Base for a part-carrying slide and the posts round it, on a cart's frame. x from the frame's rear edge, y from its centre line, in mm.

- Frame: 40 mm slotted rails at y ±305 and x 20, 606; outside 666 x 650. M8 screws.
- Two guide rails at x 217, 417; M4 at y -165 to 75, every 60. They need one flat face.
- Slide stops: M5 at x 304, 330; y -214.5, 119.5. Cylinder block: M5 at x 460, 494; y -18.5. They take 121 N along y.
- Cable bracket below: M4 at x 448, 466; y -41.
- Posts 20 square, M5 from below: x 10, 616 at y ±105, ±315; x 124, 510 at y 315, -130, -315; x 317 at y -315; x 646 at y ±315.
- A hanging motor and bracket sweep x 287 to 388, y -144 to 45.
- Cables rise near (346, -262), (463, -262), (558, 200).
- 20 a year.

Everything that must line up with the slide meets in this one piece, so I use a single plate over the whole frame, 666 x 650, rather than separate strips. 6061 plate, bought milled to 12 mm, is flat enough for guide rails as it comes, and takes M4 and M5 threads right through.

The outline, one window and the cable holes are laser-cut; the other holes are made in a drill jig, which keeps both guides' rows true to each other. The window is 120 x 215 with 15 mm corners. It leaves the motor 15 mm at each end of its travel, and the bracket 4 mm at the side.

Seventeen post screws come from below, where the frame's rails would foul most of their heads, so those holes are countersunk. Eight 9 mm holes take the M8 screws into the rails. Three 40 mm holes let the cables up.

CAD program (CadQuery, mm):

```python
"""Main plate. x is 512 more here than in the brief: the frame's rear edge lies at x = 512. z = 0 on the underside, which rests on the frame."""

import cadquery as cq

FRAME_Y = 325
SHEET = 2
BAR = 40
POST = 20
LEG_Y = FRAME_Y - BAR / 2
MID_X = 532
FRONT_X = 1138
TALL_X = MID_X - BAR / 2
PLATE = 12
POST_Y = FRAME_Y - POST / 2
TABLE_X, TABLE_Y, STROKE = 829, 15, 125
HOOD_HALF = 205
HOOD_Y = -120
HOOD_POST_X = [TABLE_X + s * (HOOD_HALF - SHEET - POST / 2) for s in (-1, 1)]
GUIDE_X = 100
GUIDE_Y = -45
SLIDE_Y = 82
RAM_X = 160
BLOCK_T = 15
STOP_GAP = 15
CLEAR = {2.5: 2.9, 3: 3.4, 4: 4.5, 5: 5.5, 6: 6.6, 8: 9, 12: 13}


def grid(xs, ys):
    return [(x, y) for x in xs for y in ys]


def both(v, middle=0):
    return (middle - v, middle + v)


def block(x0, x1, y0, y1, z0, z1, r):
    return (
        cq.Workplane("XY", origin=(x0, y0, z0))
        .box(x1 - x0, y1 - y0, z1 - z0, centered=False)
        .edges("|Z")
        .fillet(r)
    )


FRONT_ROW, CONSOLE_ROW = FRONT_X - BAR / 2, FRONT_X + BAR / 2  # the middles of the front rail and of the foremost posts
DECK_POST_X = (TALL_X + POST / 2, FRONT_X - POST / 2)
DECK_SCREWS = grid(DECK_POST_X, (*both(POST_Y / 3), *both(POST_Y)))
HOOD_POSTS = grid(HOOD_POST_X, (-POST_Y, HOOD_Y - POST / 2)) + [(TABLE_X, -POST_Y)]
DECK_POSTS = DECK_SCREWS + grid(HOOD_POST_X, [POST_Y]) + grid([CONSOLE_ROW], both(POST_Y))
GUIDE_SCREWS_Y = range(-120, 121, 60)
PLATE_SCREWS = grid((580, 1070), both(LEG_Y)) + grid((MID_X, FRONT_ROW), both(150))
STOP_Y = (TABLE_Y - STROKE - SLIDE_Y - STOP_GAP - BLOCK_T / 2, TABLE_Y + SLIDE_Y + STOP_GAP + BLOCK_T / 2)
RAM_BLOCK = (TABLE_X + RAM_X, -18.5)
PLATE_HOLES = [(858, -262), (975, -262), (1070, 200)]
PLATE_BRACKET = (TABLE_X + 140, -55)
BRACKET_SCREWS = grid(both(9), [14])

plate = block(TALL_X, FRONT_X + BAR, -FRAME_Y, FRAME_Y, 0, PLATE, 3)
# the table's motor and its cable bracket run here
plate = plate.cut(block(TABLE_X - 45, TABLE_X + 75, TABLE_Y - STROKE - 45, TABLE_Y + 45, 0, PLATE, 15))

plate = (
    plate.faces(">Z")
    .workplane(origin=(0, 0, 0))
    .pushPoints(PLATE_HOLES)
    .hole(40)  # cable ways
    .pushPoints(PLATE_SCREWS)
    .hole(CLEAR[8])
    .pushPoints(grid(both(GUIDE_X, TABLE_X), [GUIDE_Y + y for y in GUIDE_SCREWS_Y]))
    .hole(4)
    .pushPoints(grid(both(13, TABLE_X), STOP_Y) + grid(both(17, RAM_BLOCK[0]), RAM_BLOCK[1:]))
    .hole(5)
    .pushPoints([(PLATE_BRACKET[0] + x, PLATE_BRACKET[1] + y) for x, y in BRACKET_SCREWS])
    .hole(4)
)

# countersunk from the underside, where the workplane's y points to -y
result = (
    plate.faces("<Z")
    .workplane(origin=(0, 0, 0))
    .pushPoints([(x, -y) for x, y in DECK_POSTS + HOOD_POSTS])
    .cskHole(CLEAR[5], 11.2, 90)
)
```
